Our actuator leaves the factory with its ground shaft and key exposed. Please design a cover for transport that goes on by hand, stays on in the box and comes off by hand without tools.

The datum is the flat 32 mm boss that the shaft comes out of. The shaft is 15 mm in diameter and ends 33 mm above the boss, with a 1 mm chamfer. A key 5 mm wide and 25 mm long starts 3 mm above the boss and ends 28 mm above it. Shaft and key together measure 17 mm across, and the key's edges have 0.3 mm chamfers. Nothing limits the height.

The cover carries no load, only knocks in the carton. The customer throws it away or keeps it for storage. We ship 5,000 units a year.

The cap must grip a shape that isn't round, so a soft material does the fitting. LDPE stretches easily and won't mark a ground shaft. It is injection moulded in one piece.

The smallest circle round shaft and key is about 17.3 mm. The bore is 17.5 mm at the mouth, so the cap starts freely. It narrows by half a degree a side, to 17.0 mm at the key's far end, where the wall springs slightly oval and grips. The same taper lets the moulding leave its core.

The wall grows from 0.85 mm at the mouth to 1.2 mm near the crown. The bore is 39.5 mm deep and leaves 6.5 mm above the shaft's tip against knocks. Six ribs, 0.35 mm high, near the crown and a 21.4 mm flange at the mouth give fingers a hold for pulling it off.

CAD program (build123d, mm):

```python
"""Shaft cap."""

from math import radians, tan
from build123d import *

LEAD_IN = 0.3  # chamfer at the bore's mouth
CAP_L = 40.5
CAP_D = 19.2
CAP_WALL = 1
CAP_BORE, CAP_DRAFT = 17.5, 0.5  # drawn free: the soft wall springs 0.25 oval over shaft and key
CAP_FLANGE_D, CAP_FLANGE_T = 21.4, 0.9
CAP_RIBS, CAP_RIB_PITCH, CAP_RIB_W, CAP_RIB_H = 6, 1.7, 1.1, 0.35


def half_section(*points):
    """The outline (radius, z) of a round piece."""
    with BuildSketch(Plane.XZ) as outline:
        Polygon(*points, align=None)
    return outline.sketch


wall, depth = CAP_D / 2, CAP_L - CAP_WALL
with BuildPart() as cap:
    revolve(half_section(
        (CAP_BORE / 2 + LEAD_IN, 0), (CAP_FLANGE_D / 2, 0), (CAP_FLANGE_D / 2, CAP_FLANGE_T), (wall, CAP_FLANGE_T),
        (wall, CAP_L), (0, CAP_L), (0, depth), (CAP_BORE / 2 - depth * tan(radians(CAP_DRAFT)), depth), (CAP_BORE / 2, LEAD_IN)), Axis.Z)
    with BuildSketch(Plane.XZ):  # grip ribs
        with Locations([(wall, CAP_L - CAP_RIB_W / 2 - k * CAP_RIB_PITCH) for k in range(CAP_RIBS)]):
            Polygon((0, -CAP_RIB_W / 2), (CAP_RIB_H, -CAP_RIB_W / 4), (CAP_RIB_H, CAP_RIB_W / 4), (0, CAP_RIB_W / 2), align=None)
    revolve(axis=Axis.Z)

result = cap.part
```
